A remote camera head hangs outdoors from one central piece, which joins the carrier above to a round aluminium disc below. Datum: the head's vertical axis.

- Carrier: an M16 bolt on the axis and two 5 mm pins, 25 mm apart, that stand 7 mm out of its flat face.
- Disc: a recess of 40 mm diameter, 3 mm deep. Four M6 screws come up through its floor on a 28 mm circle, at 45° to the pins, and reach 8 mm above the floor.
- A lifting eye stands 37 mm high on the disc, 54 mm from the axis. The carrier's face must pass over it.
- Load: 54 kg hung, and 42 N m about the axis.
- Rain, and frequent rigging.
- 30 a year.

The carrier's bolt goes in and out at every job, in the wet, so I want a thread that resists rust and wears less than aluminium. I turn the boss from 303 stainless bar.

It is 50 mm long. With 3 mm in the recess, its top stands 47 mm over the disc and clears the eye by 10. The M16 thread is 20 mm deep, 1.25 diameters, for only 530 N. The four M6 threads in the foot are 11 mm deep. Both sets are blind, and about 10 mm of solid metal remains between their core holes.

The bolt alone could unscrew under the pan torque, so the pins take it: 42 N m over 25 mm is 1.7 kN a pin. They enter holes of 5.1 mm, 8 deep, by 7 mm, which makes about 48 MPa. The foot is 39.96 mm in diameter, an easy fit in the recess, with a lead-in of 0.5 mm. The top edge has a 3 mm chamfer.

The model, in FreeCAD:

```python
"""Top boss."""

import math
import FreeCAD as App
import Part
from FreeCAD import Vector

PITCH = {2.5: 0.45, 3: 0.5, 4: 0.7, 5: 0.8, 6: 1, 16: 2}
LEAD_IN = 0.5
SLIP = 0.04
BOSS_D, BOSS_TOP, BOSS_SINK, BOSS_EDGE, BOSS_PCD, BOSS_THREAD = 40, 852, 3, 3, 28, 11
CARRIER_M, CARRIER_DEPTH, CARRIER_PIN, CARRIER_PIN_PCD, CARRIER_PIN_DEPTH = 16, 20, 5.1, 25, 8  # M16 for the carrier's bolt, and two holes for its pins, which take the pan torque
DISC_Z = 792
DISC_H = 13
BOSS_H = BOSS_TOP - DISC_Z - DISC_H + BOSS_SINK
Z = Vector(0, 0, 1)


def polar(r, angle):
    return r * math.cos(math.radians(angle)), r * math.sin(math.radians(angle))


def ring(pcd, count, start=0):
    return [polar(pcd / 2, start + k * 360 / count) for k in range(count)]


def on_z(points, z):
    return [Vector(x, y, z) for x, y in points]


def turned(corners):
    """Revolves corners (diameter, z) about the z axis."""
    points = [Vector(d / 2, 0, z) for d, z in corners]
    face = Part.Face(Part.makePolygon(points + points[:1]))
    return face.revolve(Vector(0, 0, 0), Z, 360)


def drill(shape, places, d, depth, out=Z):
    """Blind holes at places: out points out of the work."""
    return shape.cut([Part.makeCylinder(d / 2, depth, p, -out) for p in places])


def tap(shape, places, m, depth, out=Z):
    """A blind thread, its core hole three pitches deeper."""
    shape = drill(shape, places, m, depth, out)
    return drill(shape, places, round(m - PITCH[m] + 0.01, 1), depth + 3 * PITCH[m], out)


BOSS_HOLES = on_z(ring(BOSS_PCD, 4, 45), 0)
CARRIER_PINS = on_z(ring(CARRIER_PIN_PCD, 2), BOSS_H)

d = BOSS_D - SLIP
boss = turned([(0, 0), (d - 2 * LEAD_IN, 0), (d, LEAD_IN), (d, BOSS_H - BOSS_EDGE), (d - 2 * BOSS_EDGE, BOSS_H), (0, BOSS_H)])
boss = tap(boss, [Vector(0, 0, BOSS_H)], CARRIER_M, CARRIER_DEPTH)
boss = drill(boss, CARRIER_PINS, CARRIER_PIN, CARRIER_PIN_DEPTH)
boss = tap(boss, BOSS_HOLES, 6, BOSS_THREAD, -Z)

result = boss
Part.show(result)
```
